Two parallel frame rails in a mobile robot need a tie between them at two places, so that they stay parallel and upright. The rails' inner faces are flat, 20 mm high and 276 mm apart. Trays lie across the rails' top faces, so nothing may rise above them, and cables pass below. When the robot swerves or brakes with its load, up to 400 N can act along one tie. The frame is welded and works in a dry warehouse. At two per robot, 400 are needed a year.

A square steel tube sawn to 276 mm fills the gap and needs no other machining. Its 20 mm height matches the rails' faces, so top and bottom lie flush. The weld along the top edge at each end must be ground flush too, or its bead would lift the trays.

The force is small: 400 N on about 134 mm² of wall is 3 MPa. The section is chosen for stiffness against twisting, which a flat bar of the same weight would hardly resist. A 2 mm wall is also thick enough to weld to the heavier rails without burning through.

S235 welds without preheating and matches the rest of the frame. The tube is powder coated with the frame. Both positions take the same piece, so there is no left, right, front or rear to mix up.

CAD program (CadQuery, mm):

```python
"""Cross tube."""

import cadquery as cq

RAIL_W = 40
RAIL_H = 20
RAIL_Y = 158
TUBE, TUBE_WALL = 25, 2


def box_tube(length, w=TUBE):
    """EN 10305-5 tube along x."""
    bore = w - 2 * TUBE_WALL
    outer = cq.Workplane("XY").box(length, w, w).edges("|X").fillet(2 * TUBE_WALL)
    inner = cq.Workplane("XY").box(length, bore, bore).edges("|X").fillet(TUBE_WALL)
    return outer.cut(inner)


def make_cross_tube():
    return box_tube(2 * RAIL_Y - RAIL_W, RAIL_H)


result = make_cross_tube()
```
